Hinge pins in a motion platform's leg joints are pressed into their forks. If a press fit works loose, something must still stop the pin from sliding out or turning.

Datum: the pin's axis, on the flat outer face of the fork.

- Pin: 16 mm, standing 7 mm out of the face.
- Slot across the pin: floor 4.7 mm from the axis, 3.6 mm wide, starting 0.3 mm below the face.
- Fork: two M4 threads, 14 mm from the axis on the slot's side and 14 mm apart.
- Free face: 25 mm to each side of the axis, and 40 mm from it toward the threads.
- No load while the press fit holds.
- It must come off with a hand tool.
- Quantity: 720 a year.

A flat plate lying in the slot blocks both movements at once: its thickness stops the pin sliding, and its straight edge stops it turning. This is the usual axle holder to DIN 15058.

I cut it by laser from 3 mm S235, which leaves 0.6 mm of total play in the 3.6 mm slot. The edge stands 5 mm from the pin's axis, 0.3 mm off the slot's floor, so the plate never has to be forced in.

The plate is 27 mm long. That spans the full 12.9 mm width of the slot's floor and leaves more than 4 mm of metal beyond each screw hole. The two holes are 4.5 mm, for M4 screws. Rounded corners of 1.5 mm and tumbling take off the sharp edges.

The part in build123d (millimetres):

```python
"""Keeper. Axle holder after DIN 15058: it lies in the pin's slot."""

from build123d import *

CLEAR = {3: 3.4, 4: 4.5, 5: 5.5, 6: 6.6, 8: 9}
KEEPER_L, KEEPER_W, KEEPER_T, KEEPER_FROM, KEEPER_AT, KEEPER_PAIR = 27, 16, 3, 5, 14, 14
KEEPER_HOLES = [(KEEPER_AT, way * KEEPER_PAIR / 2) for way in (-1, 1)]

with BuildPart() as part:
    with BuildSketch():
        with Locations((KEEPER_FROM + KEEPER_W / 2, 0)):
            RectangleRounded(KEEPER_W, KEEPER_L, 1.5)
        with Locations(*KEEPER_HOLES):
            Circle(CLEAR[4] / 2, mode=Mode.SUBTRACT)
    extrude(amount=KEEPER_T)

result = part.part
```
